- Keeps a strapped 225 g battery from sliding on the flat top plate of a small quadcopter.
- Datum: x from the plate's centreline, y towards the tail, mm.
- The plate is 26 wide at its narrowest. Straps wrap its edges at y -27 and y 25.
- Keep off the sunk screw heads, 6.7 across, at (±11.5, -5) and (±11.5, 45).
- A camera foot starts at y -51.3.
- Leave the plate's shallow recesses open. They lie within x -2.6 to 3, y 2.4 to 22.6, and within x -5 to 4.1, y -32.4 to -7.4.
- The battery presses with up to 25 N.
- Outdoors, dry, 0 to 40 °C.
- 3,000 a year.

Grip and a little give are all that is needed, so the pad is 1.5 mm EPDM sheet with an adhesive back. EPDM stands sun and weather. A steel-rule die cuts outline and window in one stroke, and costs far less than a rubber mould.

The outline stays within x ±11.3, and within ±9.7 at the plate's narrow part, so the straps bear on the plate's edges and do not peel the rubber. It draws in beside the two middle screw heads and ends at y 41, short of the rear pair. In front it stops about 2 mm from the camera foot.

The window follows the recesses. The narrowest strip beside it is 3.2 mm, about twice the thickness, so it does not tear when the pad is laid. About 1,090 mm² remains, and 25 N presses on it with only 0.023 MPa. The corners are rounded by 0.5 mm.

CAD program (CadQuery, mm):

```python
"""Battery pad."""

import cadquery as cq

PAD_T = 1.5
PAD_R = 0.5
PAD_OUTLINE = [(-9.7, 38), (-6.8, 41), (-4, 41), (-4, 31), (1.8, 26), (3.3, 26), (3.3, 41), (6.8, 41), (9.7, 38), (9.7, 3), (7.3, 1.2), (7.3, -10.3), (11.3, -13), (11.3, -47),
               (7.4, -50.4), (7.4, -41.3), (-5, -33), (-6.2, -33.7), (-6.2, -41.5), (-10, -46.5), (-11.3, -46.5), (-11.3, -16.3), (-6.2, -9), (-6.2, 0.8), (-9.7, 3.5)]
PAD_WINDOW = [(-3.9, 24.8), (4.1, 18.3), (4.1, -13.5), (5.2, -15), (5.2, -34.6), (-6.2, -27), (-6.2, -17.5), (0.7, -8.4), (0.7, 2.6), (-3.9, 6.4)]

result = (
    cq.Workplane("XY")
    .polyline(PAD_OUTLINE).close()
    .polyline(PAD_WINDOW).close()
    .extrude(PAD_T)
    .edges("|Z").fillet(PAD_R)
)
```
